Until a timing belt is on, the tensioner's arm has to stay wound against its spring; the fitter then pulls this piece out by hand, forwards, and throws it away. It passes through a 2.7 mm eye in the arm, from 9.5 to 14.5 mm over the engine's face, and a 2.8 mm hole in a steel bracket, from 4.5 to 6 mm. Both lie 32 mm from the pivot, and the spring's 3.16 N m tries to shear them apart. The engine's face is flat and must not be touched hard. The pulley beside it reaches 44 mm up, and its rim is 5.1 mm from this piece's axis. It has to survive shipping and storage without rust. One goes with each of 300,000 units a year.

For a piece that is used once, bent wire is enough: C45, 2.5 mm thick, zinc plated.

The spring puts 3,160 / 32 = 99 N across it. Over the 3.5 mm between bracket and eye that bends it with at most 350 N mm, or about 230 MPa, which drawn C45 wire carries.

The straight shank is 46.5 mm long. Its tip ends level with the engine's face, right through the bracket, and the loop starts 2.5 mm in front of the pulley, where fingers can reach it. The loop's rear half hangs back to 33.3 mm, so the pin goes in with its loop turned square to the line between pin and pulley centre, where it passes beside the rim. The loop is bent on a 12 mm radius, wide enough for a finger, and runs through 280 degrees into a 7 mm tail. Both ends are chamfered 0.3 mm, so the tip finds the holes.

The side load grips the pin. The bracket bears on it with 99 N. The eye, 5 mm long, also has to hold the bending, so it bears with 99 x 3.5 / 5 = 69 N at its front end and 99 + 69 = 168 N at its rear end. At a friction of 0.25 on these three places, pulling it takes about 0.25 x 336 = 84 N until the belt carries the arm.

CAD program (OpenSCAD, mm):

```openscad
// Locking pin.

$fn = 96;

EDGE = 0.3;
PIN_D = 2.5;
PIN_L = 46.5;
LOOP_R = 12;
LOOP_ANGLE = 280;
LOOP_TAIL = 7;

eps = 0.01;

// Straight length of wire from a chamfered end at z = 0, running eps into the loop
module straight(length) {
    rotate_extrude()
        polygon([
            [0, 0],
            [PIN_D / 2 - EDGE, 0],
            [PIN_D / 2, EDGE],
            [PIN_D / 2, length + eps],
            [0, length + eps]
        ]);
}

// Loop about the origin, clockwise from the end of the shank
module loop() {
    rotate([90, 0, 0])
        rotate([0, 0, 180 - LOOP_ANGLE])
            rotate_extrude(angle = LOOP_ANGLE)
                translate([LOOP_R, 0])
                    circle(d = PIN_D);
}

union() {
    straight(PIN_L);

    translate([LOOP_R, 0, PIN_L]) {
        loop();

        // Tail, tangent to the end of the loop
        rotate([0, LOOP_ANGLE, 0])
            translate([-LOOP_R, 0, LOOP_TAIL])
                mirror([0, 0, 1])
                    straight(LOOP_TAIL);
    }
}
```
